This body houses a rotary valve that sends solvent to a sample cartridge, a column or waste, and it sticks out from a sliding carriage through a 14 mm wide slot in a sheet wall. From the point where the column's upright axis crosses the valve's horizontal one, 1/4-28 flat-bottom ports face up at 0, 13.5 and 27 mm to the rear and down at 0 and 27 mm; a pressed-in PTFE liner, 10.46 mm across, runs from 9.5 mm in front to 30.5 mm behind, keyed by a hollow 2.5 mm pin from below at 6 mm in front, which also drains the space before the plug; the plug's spring and a 10 mm washer follow, up to the carriage at 57 mm, which has M4 screws 12 mm above and below the axis and the motor behind it; and an M5 stud stands on top at 40 mm. Solvents reach 24 bar, the plug wedges the liner at about 4 N/mm², and we make 1,000 a year.

The slot decides the width. A 12 mm body passes it with 1 mm on each side, and that leaves 0.8 mm of metal beside the 10.4 mm bore. The liner's pressure stresses it to 4 x 10.4 / (2 x 0.8) = 26 N/mm², which is low for 316 stainless steel. That steel also bears the solvents.

I saw the body from flat bar, 32 mm high and 68 mm long. At that height each port's floor, 8 mm deep, keeps 2.8 mm of metal over the bore.

The bore enters from the rear and ends blind, 1.5 mm short of the front, so the front needs no seal. Solvent that creeps forward leaves through the hollow pin, so that no pressure builds up there and pushes the plug out of its taper. The bore's 10.4 mm holds the liner 0.06 mm tight. The ports are drilled first and the bore is reamed last, which takes off their burrs.

A 2 mm weep hole opens downwards 3.5 mm behind the liner. Solvent that creeps past the plug drips out there before it reaches the motor.

The part in OpenSCAD (millimetres):

```openscad
// Valve body.

$fn = 96;
eps = 0.01;

PITCH = [[3, 0.5], [4, 0.7], [5, 0.8], [6, 1], [6.35, 0.907], [8, 1.25], [10, 1], [12, 1], [14, 1], [16, 1.5], [20, 1], [30, 1.5]];
VALVE_W = 12;
VALVE_H = 32;
VALVE_NOSE = 11;
VALVE_L = 57;
POST_Y = 40;
INLET_Y = 13.5;
FEED_Y = 27;
PIN_Y = -6;
PIN_D = 2.5;
LINER_D = 10.4;
LINER_Y = [-9.5, 30.5];
// 1/4-28 flat-bottom port
PORT_D = 6.35;
PORT_CORE = 5.5;
PORT_THREAD = 6;
PORT_DEPTH = 8;
BORE = 2;

// rotations that point the z axis up, down and aft
UP = [0, 0, 0];
DOWN = [180, 0, 0];
AFT = [-90, 0, 0];

VALVE_PORTS = [
    [0, -VALVE_H / 2, DOWN],      // column
    [0, VALVE_H / 2, UP],         // cartridge
    [FEED_Y, VALVE_H / 2, UP],    // cap
    [INLET_Y, VALVE_H / 2, UP],   // mixer
    [FEED_Y, -VALVE_H / 2, DOWN]  // waste
];

// A place whose z axis points along way.
module at(x, y, z, way = UP) {
    translate([x, y, z]) rotate(way) children();
}

module block(x0, x1, y0, y1, z0, z1) {
    translate([x0, y0, z0]) cube([x1 - x0, y1 - y0, z1 - z0]);
}

// A hole down from z = 0, flat or with a drill point.
module drill(d, depth, point = false) {
    tip = point ? d / 2 / tan(70) : 0;
    rotate_extrude()
        polygon([[0, -depth - tip], [d / 2, -depth], [d / 2, eps], [0, eps]]);
}

// A blind thread over its pilot hole.
module tap(d, depth) {
    pitch = lookup(d, PITCH);
    drill(d, depth);
    drill(d - pitch, depth + 3 * pitch, point = true);
}

// A 1/4-28 flat-bottom port and the passage under it.
module port(bore, reach) {
    drill(PORT_D, PORT_THREAD);
    drill(PORT_CORE, PORT_DEPTH);
    drill(bore, reach);
}

module liner_bore() {
    depth = VALVE_L - LINER_Y[0];
    drill(LINER_D, depth - 0.5);
    drill(LINER_D - 0.2, depth);
}

difference() {
    block(-VALVE_W / 2, VALVE_W / 2, -VALVE_NOSE, VALVE_L, -VALVE_H / 2, VALVE_H / 2);

    at(0, VALVE_L, 0, AFT) liner_bore();
    for (p = VALVE_PORTS)
        at(0, p[0], p[1], p[2]) port(BORE, VALVE_H / 2);
    at(0, PIN_Y, -VALVE_H / 2, DOWN) drill(PIN_D, VALVE_H / 2);
    at(0, LINER_Y[1] + 3.5, -VALVE_H / 2, DOWN) drill(BORE, VALVE_H / 2);  // weep hole
    for (z = [-12, 12])
        at(0, VALVE_L, z, AFT) tap(4, 9.5);
    at(0, POST_Y, VALVE_H / 2) tap(5, 7);
}
```
